Inside a drone's tail cone, one part must join the 30 mm carbon boom tube to everything at the tail, and we need 300 a year, as light as possible. Measured aft from the tube's rear end and from its axis, two upright 6 mm fin pins stand at 20 and 70 mm, a 4 mm rudder post turns at 112 mm with a tiller 5 mm thick and 11 mm across its hub 6 mm below the axis, and a level 4 mm pivot screw with a lock nut crosses at 182 mm, 2 mm below the axis, through a rocking saddle 21.5 mm wide over its bushes. The skin round it narrows from about 50 to 40 mm inside and ends at 190 mm, and two pushrods and cooling air pass through. The pushrods end in ball links, one on the tiller 11 mm left of the post, one on the saddle 12 mm above the pivot. A 2 mm rod that spaces the pushrods' guides in the tube ends 4 mm behind the tube, 10.5 mm above its axis, and the cable to the antenna in the fin goes up through the roof at 45 mm. The tailplane loads the pivot with 16 N, and the fin brings 12 N sideways about 130 mm up.

Bores in three directions meet in a narrow, tapering space, and the pushrods need the middle free. I print it in PA12 as one shell, so all the axes stay true to each other without a jig.

The shell follows the skin with a 1.2 mm wall and is glued to it. In front, a sleeve holds the last 40 mm of the boom tube. Each fin pin sits in two 10 mm bosses, one in the roof and one in the floor. That gives the fin's side load a lever and leaves the pushrods their way between.

At the pivot, two bosses stand 21.9 mm apart, 0.2 mm clear of the saddle on each side. Their bore is drilled and reamed to 4.02 mm, since a printed hole would be too rough, and a hexagon in the right side keeps the nut from turning. Half a cup holds the tiller on its axis while the post goes in. Windows in the sides save weight, and two slots pass the air.

The part in CadQuery (millimetres):

```python
"""Tail fitting. Joins boom tube, fin pins, rudder post and tailplane pivot inside the tail cone.

The origin is at the aircraft's nose, with x to the left, y aft and z up; the boom tube's rear end is at y = 1510 and its axis at z = 5.
"""

import math
import cadquery as cq

BOND = 0.1  # glue line
HULL = [
    (0, 27.5, -27.5, 27.5, 0, 2, 2), (3, 33, -37, 33, -1, 2.1, 2), (10, 41, -49, 39, -2, 2.3, 2),
    (25, 50, -66, 46, -5, 2.4, 2.1), (60, 58, -93, 57, -12, 2.5, 2.2), (120, 62, -120, 72, -17, 2.6, 2.3),
    (220, 63, -142, 88, -18, 2.7, 2.5), (320, 63, -149, 94, -18, 2.8, 2.8), (450, 63, -148, 94, -17, 2.8, 3.2),
    (570, 63, -141, 87, -15, 2.8, 3.2), (680, 63, -132, 69, -12, 2.7, 3), (760, 60, -118, 55, -9, 2.6, 2.8),
    (820, 53, -92, 48, -6, 2.6, 2.4), (880, 47, -67, 43, -3, 2.6, 2.1), (1000, 38, -45, 37, 0, 2.4, 2),
    (1200, 31, -29, 33, 2, 2.2, 2), (1450, 27, -21, 30, 4, 2.2, 2), (1620, 24, -16, 29, 6, 2.1, 2),
    (1700, 21, -11, 26, 6, 2, 2),
]
BOOM_WALL = 0.9
TAIL_END = 1700
BOOM_TUBE_Z = 5
BOOM_TUBE_D = 30
BOOM_TUBE_BORE = 28
BOOM_TUBE_END = 1510
GUIDE_ROD = (2, 10.5, 386)
RUDDER_Y = 1622
RUDDER_ROD_D = 4
FIN_PINS, FIN_PIN_D, FIN_PIN_FOOT = ((1530, 150), (1580, 250)), 6, -14  # station and top; of glass, which the antenna sees through
FIN_CABLE_Y = 1555
ELEVATOR_AT = (0, 1692, 3)
SADDLE_WIDTH = 20
ELEVATOR_HORN, TILLER, TILLER_T, TILLER_HUB = 12, 11, 5, 5.5
PUSHROD_Z = 4
TAIL_FITTING_Y, FITTING_WALL = 1470, 1.2
BALL_FOOT = 2.5
BUSH, BUSH_FLANGE = (4, 5.5, 4), (9.5, 0.75)


def between(rows, at, warp=float):
    """The row at any place, on curves that pass through the given rows and never overshoot them."""
    keys = [warp(r[0]) for r in rows]
    rates = [[(v - u) / (q - p) for u, v in zip(a[1:], b[1:])] for a, b, p, q in zip(rows, rows[1:], keys, keys[1:])]
    slopes = [rates[0], *([2 * p * q / (p + q) if p * q > 0 else 0 for p, q in zip(a, b)] for a, b in zip(rates, rates[1:])), rates[-1]]
    k = min(max(sum(key <= warp(at) for key in keys) - 1, 0), len(rows) - 2)
    h = keys[k + 1] - keys[k]
    t = (warp(at) - keys[k]) / h
    return [(1 + 2 * t) * (1 - t) ** 2 * a + t * (1 - t) ** 2 * h * p + t * t * (3 - 2 * t) * b + t * t * (t - 1) * h * q
            for a, b, p, q in zip(rows[k][1:], rows[k + 1][1:], slopes[k], slopes[k + 1])]


def nose_warp(y):
    """Spreads the stations of the blunt nose."""
    return math.sqrt(y + 4)


def hull_point(y, angle, inset=0):
    """A point of the hull's section; angle runs from -90 at the keel to 90 at the top, and inset is square to the skin."""
    if inset:
        point = hull_point(y, angle)
        normal = (hull_point(y, angle + 1) - hull_point(y, angle - 1)).cross(hull_point(y + 0.5, angle) - hull_point(y - 0.5, angle)).normalized()
        inward = cq.Vector(normal.x, 0, normal.z)
        return point + inward * (inset / inward.Length ** 2)
    half, keel, top, widest, above, below = between(HULL, y, nose_warp)
    sin, cos = math.sin(math.radians(angle)), math.cos(math.radians(angle))
    high, power = (top - widest, above) if sin > 0 else (widest - keel, below)
    reach = (abs(sin) ** power + abs(cos) ** power) ** (-1 / power)
    return cq.Vector(half * reach * cos, y, widest + high * reach * sin)


def hull_section(y, inset):
    points = [hull_point(y, a, inset) for a in range(-90, 91, 10)]
    ways = [cq.Vector(points[1].x, 0, 0), cq.Vector(-points[-2].x, 0, 0)]
    side = cq.Edge.makeSpline(points, tangents=ways, parameters=list(range(19)), scale=False)
    return cq.Wire.assembleEdges([side, side.mirror("YZ")])


def hull(start, end, inset=0):
    """The hull between two stations."""
    stations = [start]
    while stations[-1] < end or len(stations) < 6:
        stations.append(stations[-1] + min(2 + stations[-1] / 8, 18, (end - start) / 5))
    stretch = (end - start) / (stations[-1] - start)
    return cq.Workplane(obj=cq.Solid.makeLoft([hull_section(start + (y - start) * stretch, inset) for y in stations]))


def block(x0, x1, y0, y1, z0, z1):
    return cq.Solid.makeBox(x1 - x0, y1 - y0, z1 - z0, cq.Vector(x0, y0, z0))


def rod(d, start, end):
    way = cq.Vector(end) - cq.Vector(start)
    return cq.Solid.makeCylinder(d / 2, way.Length, cq.Vector(start), way)


def spot(place, x=0, y=0, z=0):
    return (place * cq.Location((x, y, z))).toTuple()[0]


def bore(place, d, z0, z1):
    return rod(d, spot(place, z=z0), spot(place, z=z1))


PIVOT_HEAD_X, PIVOT_HOLE = 19.8, 9  # the tailplane's pivot screw stands proud of the tail cone
PIVOT_SHOULDER = 35
PIVOT_NECK = 1.5
PIVOT_SEAT_D = BUSH[0] + 0.02
PIVOT_END = PIVOT_HEAD_X - PIVOT_SHOULDER
TILLER_Z = PUSHROD_Z - BALL_FOOT - TILLER_T / 2


def along_boom(d, start, end):
    return rod(d, (0, start, BOOM_TUBE_Z), (0, end, BOOM_TUBE_Z))


pivot, cheek = cq.Location(ELEVATOR_AT, (0, 1, 0), 90), SADDLE_WIDTH / 2 + BUSH_FLANGE[1] + 0.2
tiller, room, rod_seat = cq.Location((0, RUDDER_Y, TILLER_Z)), TILLER_T / 2 + 0.3, BOOM_TUBE_Z + GUIDE_ROD[1]
# Half a cup holds the tiller on the axis while the rudder post goes in
cradle = (
    cq.Workplane(obj=bore(tiller, 2 * TILLER_HUB + 3, -room - 1.5, room))
    .cut(bore(tiller, 2 * TILLER_HUB + 0.5, -room, room))
    .intersect(cq.Workplane(obj=block(-20, 0, RUDDER_Y - 20, RUDDER_Y + 20, -20, 20)))
)

cavity = (
    hull(TAIL_FITTING_Y + 2, TAIL_END + 2, BOOM_WALL + BOND + FITTING_WALL)
    .cut(along_boom(BOOM_TUBE_D + 3, TAIL_FITTING_Y, BOOM_TUBE_END + 2))
    .cut(block(-40, 40, BOOM_TUBE_END, BOOM_TUBE_END + 2, -40, 40))
)
for y, _ in FIN_PINS:
    cavity = cavity.cut(rod(FIN_PIN_D + 4, (0, y, 19), (0, y, 40))).cut(rod(FIN_PIN_D + 4, (0, y, -30), (0, y, -7)))
cavity = (
    cavity
    .cut(bore(tiller, RUDDER_ROD_D + 2.6, room, 40))
    .cut(bore(tiller, RUDDER_ROD_D + 5, -30, -room))
    .cut(bore(pivot, 10, cheek, 30))
    .cut(bore(pivot, 10, -30, -cheek))
    .cut(cradle)
)
fitting = hull(TAIL_FITTING_Y, TAIL_END, BOOM_WALL + BOND).cut(cavity)

for start, end in ((TAIL_FITTING_Y + 8, BOOM_TUBE_END - 6), (BOOM_TUBE_END + 10, 1588), (1598, 1680)):
    window = cq.Sketch().rect(end - start, 24).vertices().fillet(9)
    for x in (17.2, -37.2):
        fitting = fitting.cut(cq.Workplane("YZ", origin=(x, (start + end) / 2, BOOM_TUBE_Z)).placeSketch(window).extrude(20))

# cooling air
slots = (
    cq.Workplane("XZ", origin=(0, BOOM_TUBE_END + 3, BOOM_TUBE_Z))
    .pushPoints([(-20, 0), (20, 0)])
    .slot2D(16, 5, 90)
    .extrude(BOOM_TUBE_END - TAIL_FITTING_Y + 4)
)
fitting = (
    fitting.cut(slots)
    .cut(along_boom(BOOM_TUBE_D + 2 * BOND, TAIL_FITTING_Y - 1, BOOM_TUBE_END))
    .cut(along_boom(BOOM_TUBE_BORE, TAIL_FITTING_Y, BOOM_TUBE_END + 3))
    .union(cq.Workplane(obj=block(-3, 3, BOOM_TUBE_END, BOOM_TUBE_END + 5, rod_seat - 2.5, BOOM_TUBE_Z + BOOM_TUBE_D / 2 + 1)))
    .cut(rod(GUIDE_ROD[0] + 2 * BOND, (0, BOOM_TUBE_END, rod_seat), (0, BOOM_TUBE_END + 4, rod_seat)))
    .cut(rod(3, spot(tiller), spot(tiller, -10)))
)
for y, _ in FIN_PINS:
    fitting = fitting.cut(rod(FIN_PIN_D + 2 * BOND, (0, y, FIN_PIN_FOOT), (0, y, 40)))
fitting = (
    fitting
    .cut(rod(RUDDER_ROD_D + 0.25, (0, RUDDER_Y, -11), (0, RUDDER_Y, 40)))
    .cut(rod(5, (0, FIN_CABLE_Y, 15), (0, FIN_CABLE_Y, 40)))
    # for the ball screws' key
    .cut(rod(5, (TILLER, RUDDER_Y, 15), (TILLER, RUDDER_Y, 40)))
    .cut(bore(pivot * cq.Location((-ELEVATOR_HORN, 0, 0)), 5.5, -30, -8))
    .cut(bore(pivot, PIVOT_SEAT_D, PIVOT_END, 30))
    .cut(bore(pivot, 3.3, -30, 0))
    .cut(bore(pivot, PIVOT_HOLE, PIVOT_HEAD_X - 0.2, 30))
)
nut = (
    cq.Workplane(cq.Plane(spot(pivot, z=PIVOT_END - PIVOT_NECK), (0, 0, -1), (1, 0, 0)))
    .polygon(6, 2 * (2.75 + BOND) / math.cos(math.radians(30)))
    .extrude(-10)
)

result = fitting.cut(nut)
```
